When a robot couples to its tool plate, compressed air crosses the joint between two flat metal faces. This seal closes one such crossing.

- Its seat in the plate is 8 mm across and 2.6 mm deep, with a groove 9.4 mm across in the lowest 1 mm. A 4 mm air hole opens in the floor.
- The opposite face is plain, with a 4 mm hole, and comes down flush on the plate.
- 7 bar of dry air, -35 to 80 °C.
- The seal must stay put when the faces part, come out by hand when worn, and never narrow the line below 4 mm.
- 3,000 a year.

The seat already has an undercut, so I use it: a soft bush with a 9.2 mm flange that snaps in 0.6 mm a side past the 8 mm mouth. No glue or ring is needed, and air pressure inside pushes the flange further into its groove. Nitrile of 50 Shore A is soft enough to snap in and suits dry air; its stiffness at -35 °C is to be tested.

It is 3.3 mm long in a 2.6 mm seat, so closing the faces squeezes it by 0.7 mm, or 21%. That splits into a nose 0.4 mm proud and a 0.3 mm bead on the floor, one sealing line at each end. The nose is conical, which gives the rubber room to spread.

The bore is 5.2 mm, since the squeezed wall bulges inward and 4 mm must stay open. At 3,000 a year compression moulding pays. The mould parts at the flange's shoulder, so no flash lies on nose or bead.

The model, in build123d:

```python
"""Port seal, drawn upside down: z = 0 is the plate's face, +z points into the seat and the nose points to -z."""

from build123d import *

SEAL_SEAT_D, SEAL_SEAT_DEPTH = 8, 2.6
SEAL_GROOVE_D, SEAL_GROOVE_W = 9.4, 1
SEAL_D, SEAL_FLANGE_D, SEAL_FLANGE_LEAD = SEAL_SEAT_D + 0.2, SEAL_GROOVE_D - 0.2, 0.4  # tight in the seat
SEAL_BORE_D = 5.2  # wider than the air hole, so that the squeezed bush leaves the passage clear
SEAL_OUT, SEAL_LAND_D, SEAL_SHOULDER = 0.4, SEAL_BORE_D + 1, 0.6  # a conical nose with room to spread; coupling squeezes the bush 21% in all
SEAL_BEAD, SEAL_BEAD_D = 0.3, SEAL_BORE_D + 2  # the flange keeps this bead pressed on the seat's floor, clear of the air hole's edge
SEAL_FLANGE_Z = SEAL_SEAT_DEPTH - SEAL_GROOVE_W

bore, land, bead, wall, flange = SEAL_BORE_D / 2, SEAL_LAND_D / 2, SEAL_BEAD_D / 2, SEAL_D / 2, SEAL_FLANGE_D / 2
with BuildPart() as seal:
    with BuildSketch(Plane.XZ):
        Polygon(
            (bore, -SEAL_OUT), (land, -SEAL_OUT), (wall, SEAL_SHOULDER), (wall, SEAL_FLANGE_Z), (flange, SEAL_FLANGE_Z),
            (flange, SEAL_SEAT_DEPTH - SEAL_FLANGE_LEAD), (flange - SEAL_FLANGE_LEAD, SEAL_SEAT_DEPTH), (bead + SEAL_BEAD, SEAL_SEAT_DEPTH),
            (bead, SEAL_SEAT_DEPTH + SEAL_BEAD), (land, SEAL_SEAT_DEPTH + SEAL_BEAD), (land - SEAL_BEAD, SEAL_SEAT_DEPTH), (bore, SEAL_SEAT_DEPTH), align=None,
        )
    revolve(axis=Axis.Z)

result = seal.part
```
